Six times a year we need the pad that a moulding's rim is clamped against on a robot gripper. It mustn't mark the moulding.

Measure y inward from the clamp's mounting face and z up from the top of the gripper's own rim. The pad hangs under that rim, on a flat at z −9 that is 71.6 mm wide and ends at y 34.8, with back corners of 5.5 mm radius. M5 screws come down at x ±19, y 17 and reach 12 mm below the flat. In front stands a bracket's leg, with its back at y 9 and its foot at z −72; the foot is 54 mm wide with an 18 mm gap in the middle.

The moulding's edge lies at y 4, z −76.5, and a finger 9.6 mm wide presses it up there with 247 N, to 8 mm in from the edge. When there is no moulding the finger rises to z −69 and must hit nothing.

White acetal, milled, is soft enough for the moulding and stiff enough to stand 67.5 mm tall. Its threads would be weak, so two brass M5 inserts take the screws, in holes 15 mm deep.

The flat sole runs from y 4 to 17 and is 40 mm wide. Its front 5 mm reach under the bracket's foot and bear on it on both sides of the gap: 2 × 11 × 5 = 110 mm², or 2.2 MPa if they carry all 247 N. So the clamping force needn't go through the screws.

From the sole the back slopes out to y 33 at the top, and above z −61 the pad is 68 mm wide. A 25 mm wide pocket in the back saves weight and leaves a 4 mm web in front.

A relief 11 mm wide goes up from the sole to z −68, for the finger when no moulding is there. When there is one, the finger presses it right opposite this relief, so the moulding bridges the gap and bears hardest on the relief's two long edges: 247 / (2 × 8) = 15 N on each millimetre. Left sharp, these edges can mark the moulding, so the relief's edges are rounded to 1 mm at the sole.

The part in CadQuery (millimetres):

```python
"""Middle rim pad."""

import cadquery as cq

M5 = 5
INSERT = {M5: (6, 10, 15)}  # brass heat-set inserts: hole, length, depth of the hole
FLANGE_FOOT = -72
LEG_T = 9
RIM_T = 9
PAD_SCREWS = [(-19, 17), (19, 17)]
ANVIL_Y, ANVIL_Z = 4, -76.5  # every pad's flat sole lies opposite its tip; its front edge is the edge of the moulding's rim
RELIEF_W, RELIEF_Y, RELIEF_TOP, RELIEF_CORNER = 11, 14.5, -68, 2.5  # with no moulding there, the tip runs on into a relief in the sole
SOLE_W, SOLE_BACK, PAD_EDGE = 40, 17, 1
RIM_PADS = {  # clamps, width, back, knee
    "Left rim pad": ((1,), 64, 38, -68),
    "Middle rim pad": ((2,), 68, 33, -61),
    "Right rim pad": ((3,), 70, 40, -63),
    "Corner rim pad": ((8,), 66, 26, -69),
    "Rim pad": ((7, 9, 10), 54, 33, -60),
}
PAD_FACE, PAD_WEB, PAD_POCKET = LEG_T + 0.5, 4, (25, -58, 5.5)  # the pocket in the pad's back saves weight: width, foot, corner


def relief(top):
    """The room for the finger's tip in a pad or block, from the pad's sole up to that height."""
    return (
        cq.Workplane("XY", origin=(0, 0, ANVIL_Z))
        .rect(RELIEF_W, 2 * RELIEF_Y)
        .extrude(top - ANVIL_Z)
        .edges("|Z")
        .fillet(RELIEF_CORNER)
    )


name = "Middle rim pad"

(_, width, back, knee), (pocket_w, pocket_foot, pocket_corner) = RIM_PADS[name], PAD_POCKET
hole, _, depth = INSERT[M5]

pad = (
    cq.Workplane("YZ")
    .polyline([(PAD_FACE, -RIM_T), (PAD_FACE, FLANGE_FOOT), (ANVIL_Y, FLANGE_FOOT), (ANVIL_Y, ANVIL_Z), (SOLE_BACK, ANVIL_Z), (back, -RIM_T)])
    .close()
    .extrude(width / 2, both=True)
    .edges("<Z")
    .edges(">Y")
    .fillet(PAD_EDGE)
)
sides = (
    cq.Workplane("XY", origin=(0, 0, knee))
    .pushPoints([(x * (SOLE_W + width) / 2, 0) for x in (-1, 1)])
    .rect(width, 3 * back)
    .extrude(ANVIL_Z)
)
pocket = (
    cq.Workplane("XZ", origin=(0, PAD_FACE + PAD_WEB, 0))
    .rect(pocket_w, -2 * pocket_foot)
    .extrude(-back)
    .edges("|Y")
    .fillet(pocket_corner)
)
pad = pad.cut(sides).cut(pocket).cut(relief(RELIEF_TOP))

# the moulding bears hardest on the relief's two long edges; their round runs on along its back
long_edges = cq.selectors.BoxSelector(
    (-RELIEF_W / 2 - 0.5, ANVIL_Y, ANVIL_Z - 0.5),
    (RELIEF_W / 2 + 0.5, RELIEF_Y - RELIEF_CORNER, ANVIL_Z + 0.5),
)
pad = pad.edges(long_edges).fillet(PAD_EDGE)

result = (
    pad.copyWorkplane(cq.Workplane("XY", origin=(0, 0, -RIM_T)))
    .pushPoints(PAD_SCREWS)
    .hole(hole, depth)
)
```
